One fixed axle for every wheel, roller and idler pair of a tracked machine: 1,200 a year.
- Datum: the track's middle plane.
- Held in a reamed 20 mm hole that reaches 29 mm to each side; at the idlers only 20, with a 9 mm spacer beyond.
- On each side a wheel hub sits from 29 to 69 mm, with two bearings of 20 mm bore and a 12 mm spacer between their inner rings. These rings, 28.6 mm outside, must be clamped endwise against the support.
- Fitted from outside. On the inner side the hull's wall is 112 mm away.
- The outer end holds a cover plate by an M8 screw; the plate's face is 103 mm out.
- Load: a kerb puts 9 kN on an idler pair, at worst all on one disc, 56 mm out.
- Mud and water.

The bearing bore fixes the diameter at 20 mm, so the material has to carry the load. At the idler's support the worst moment is 9 kN × 36 mm = 324 N m. On 785 mm³ that is 413 MPa, far beyond mild steel. Pre-hardened 42CrMo4 bears it, and needs no heat treatment after turning.

A head, 28 mm across, starts at 69 mm and presses only on the inner ring. It runs on to 103 mm, where an M8 thread takes the cover. At the other end an M16 thread draws the whole stack together, by a nut on a 28 mm washer; the nut alone would hardly reach past the ring's chamfer. The 20 mm seat stops at 67 mm, 2 short of the last ring's outer face, so the nut clamps rings and not the shoulder. The tip ends at 98, 14 from the hull.

Four bearings share one seat, ground 0.02 mm under size so that they slip on. That is its size over the zinc that keeps mud and water off the steel: for a plating of 8 µm it is ground 0.016 mm smaller still. Two flats, 24 mm apart, hold the head while the nut turns.

The model, in build123d:

```python
"""Axle. Its head clamps the outer disc's bearings, and carries the side plate. z = 0 is the track's middle."""

import math
from build123d import *

LEAD_IN = 0.5
PITCH = {3: 0.5, 4: 0.7, 5: 0.8, 6: 1, 8: 1.25, 10: 1.5, 12: 1.75, 16: 2}
TAP_DRILL = {3: 2.5, 4: 3.3, 5: 4.2, 6: 5, 8: 6.8, 10: 8.5, 12: 10.2, 16: 14}
FIT = 0.02  # off a shaft that slips into an H7 bore
HUB_X = 29
HUB_L = 40
BEARING_D = 20
SPACER_D = 28
AXLE_IN, AXLE_OUT, AXLE_M = 98, 103, 16  # from the track's middle
AXLE_SHOULDER, AXLE_TAP = 67, 20
AXLE_HEAD_X, AXLE_FLATS = HUB_X + HUB_L, (24, 20)  # under the head; its spanner flats, across and long


def half_section(points):
    """The half section of a turned piece, from radii and heights."""
    with BuildSketch(Plane.XZ) as section:
        with BuildLine():
            Polyline(*points, close=True)
        make_face()
    return section.sketch


def drill_depth(size, tapped):
    return tapped + math.ceil(3 * PITCH[size])


def tapped_end(size, face, way, depth):
    """Half section of a blind tapped hole in the end at face, from its mouth to the drill's point; way is the way in."""
    core, drilled = TAP_DRILL[size] / 2, drill_depth(size, depth)
    return [(size / 2, face), (size / 2, face + way * depth), (core, face + way * depth), (core, face + way * drilled), (0, face + way * (drilled + core / math.tan(math.radians(59))))]


screw, seat, head = AXLE_M / 2, (BEARING_D - FIT) / 2, SPACER_D / 2
with BuildPart() as axle:
    revolve(half_section([(0, -AXLE_IN), (screw - 1.5, -AXLE_IN), (screw, 1.5 - AXLE_IN), (screw, -AXLE_SHOULDER), (seat - LEAD_IN, -AXLE_SHOULDER), (seat, LEAD_IN - AXLE_SHOULDER), (seat, AXLE_HEAD_X),
                          (head - LEAD_IN, AXLE_HEAD_X), (head, AXLE_HEAD_X + LEAD_IN), (head, AXLE_OUT - LEAD_IN), (head - LEAD_IN, AXLE_OUT), *tapped_end(8, AXLE_OUT, -1, AXLE_TAP)]), Axis.Z)
    with BuildSketch(Plane.XY.offset(AXLE_OUT)):
        with GridLocations(0, AXLE_FLATS[0] + head, 1, 2):
            Rectangle(SPACER_D, head)
    extrude(amount=-AXLE_FLATS[1], mode=Mode.SUBTRACT)

result = axle.part
```
